Air inside a long steel bellows, with vacuum outside it, tends to bow it sideways; this part keeps its upper half straight. It hangs from a ledge, the datum, between a 160 mm recess and a 154 mm bore, with a lid 4.4 mm above the ledge. The bellows is 154 mm inside and starts 15.6 mm below the datum. Its lower end moves between 305.6 mm and 170.6 mm below, carried by a solid disc that must never touch this part. A fixed 56 mm guide stands in the middle. Folds slide past for 80,000 cycles without grease, at up to 100 °C, in ordinary air. 120 are wanted each year.

The part only has to be round, smooth and light, so it is turned from 6061 tube and coated with PTFE where the folds slide. In air, such a coating is no problem.

Its 152 mm outside leaves 1 mm of radial play before coating: enough to slide, and a close limit to bowing. It reaches 166 mm below the ledge, 4.6 mm short of the disc at its highest. That supports 150 mm of the stretched 290 mm bellows.

The rim is 159.6 mm across and 4 mm thick, with 0.4 mm of play under the lid, so the sleeve is held without being clamped.

As the bellows shortens, more folds move onto the sleeve. The lowest 5 mm therefore tapers to 148 mm and leads them on. The 145 mm bore stays as sold and clears the guide by 44.5 mm.

CAD program (FreeCAD, mm):

```python
"""Bellows sleeve, upright. Its lower end is at z = 0; the ledge, the brief's datum, is at z = 166."""

import FreeCAD as App
import Part
from FreeCAD import Vector

EDGE = 0.5
SLEEVE_D, SLEEVE_BORE, SLEEVE_L = 152, 145, 170  # keeps the bellows straight with the atmosphere inside it
SLEEVE_RIM_T, SLEEVE_PLAY, SLEEVE_NOSE_D, SLEEVE_NOSE_L = 4, 0.4, 148, 5
PLATE_RECESS_D = 160  # the recess above the ledge, which takes the sleeve's rim


def turned(section):
    """Revolves a half section of (diameter, z) about the Z axis."""
    points = [Vector(d / 2, 0, z) for d, z in section]
    half = Part.Face(Part.makePolygon(points + points[:1]))
    return half.revolve(Vector(0, 0, 0), Vector(0, 0, 1), 360)


# Hangs on the air side, its rim shut in by the lid; the nose leads the folds on as the valve opens
rim = PLATE_RECESS_D - SLEEVE_PLAY
sleeve = turned([
    (SLEEVE_BORE, 0),
    (SLEEVE_NOSE_D, 0),
    (SLEEVE_D, SLEEVE_NOSE_L),
    (SLEEVE_D, SLEEVE_L - SLEEVE_RIM_T),
    (rim - 2 * EDGE, SLEEVE_L - SLEEVE_RIM_T),
    (rim, SLEEVE_L - SLEEVE_RIM_T + EDGE),
    (rim, SLEEVE_L - EDGE),
    (rim - 2 * EDGE, SLEEVE_L),
    (SLEEVE_BORE, SLEEVE_L),
])

result = sleeve
Part.show(result)
```
